A gearmotor with a shaft height of 112 mm must stand with its shaft 132 mm above a steel base plate, and this piece supports the side of its foot next to the crank. From the middle of the foot, with x toward the crank, the foot reaches x = 72.5 and y = ±85, and has M10 threads, open downward, at (60, ±65). The base plate has M10 threads at (62, ±109), and 8 mm dowels that stand 8 mm proud at (41, ±35). The crank presses down with up to 4.1 kN or lifts with 2.2 kN at x = 190, and sweeps the space beyond x = 85. The gearmotor is lowered from above with this piece already on it. 360 are needed a year.

The two heights leave 20 mm to fill, so I saw the piece from 50 × 20 mm flat bar in S235, 242 mm long. Its length lets it reach 36 mm past each end of the foot, where a key can get at the hold-down bolts from above.

The gearbox screws go in from below on the bench. They are countersunk, so the underside still lies flat on the plate, and 14 mm of steel is left under the cone. Lifting at the crank tips the gearbox about its far edge: 2.2 × 262 / 132 = 4.4 kN, or 2.2 kN a screw on average, which is light for M10.

Two holes reamed to 8.1 mm drop over the dowels, with a 0.5 mm lead-in to help a heavy unit find them. The bar is blackened, since paint in this clamped stack would creep and loosen the bolts.

The model, in CadQuery:

```python
"""Outer riser."""

import cadquery as cq

HANDS = (1, -1)  # toward one end of the bar and the other
CLEAR = {4: 4.5, 5: 5.5, 6: 6.6, 8: 9, 10: 11, 12: 13.5, 24: 26}  # clearance holes
SINK = 2.24  # countersink for ISO 10642, in diameters
LEAD_IN = 0.5
RISER_T = 20  # places on a riser are measured from the middle of its gearbox, sideways and lengthways
OUTER_RISER, OUTER_HOLD = (24, 74, 242), (62, 109)
DOWEL_AT = (41, 35)
DOWEL_HOLE = 8.1
BOLT_X = 60
FOOT_BOLTS_Y = (-35, 95)
RISER_BOLTS, OUTER_HOLES, DOWEL_HOLES = (
    [(x, m * y) for m in HANDS]
    for x, y in ((BOLT_X, (FOOT_BOLTS_Y[1] - FOOT_BOLTS_Y[0]) / 2), OUTER_HOLD, DOWEL_AT)
)


def riser(start, end, length, hold_down):
    """It is screwed under its gearbox on the bench, and held down from above beside it."""
    return (
        cq.Workplane("XY", origin=(start, 0, 0))
        .box(end - start, length, RISER_T, centered=(False, True, False))
        .faces("<Z")
        .workplane(origin=(0, 0, 0))
        .pushPoints(hold_down)
        .hole(CLEAR[10])
        .pushPoints(RISER_BOLTS)
        .cskHole(CLEAR[10], SINK * 10, 90)
    )


result = (
    riser(*OUTER_RISER, OUTER_HOLES)
    .faces("<Z")
    .workplane(origin=(0, 0, 0))
    .pushPoints(DOWEL_HOLES)
    .cskHole(DOWEL_HOLE, DOWEL_HOLE + 2 * LEAD_IN, 90)
)
```
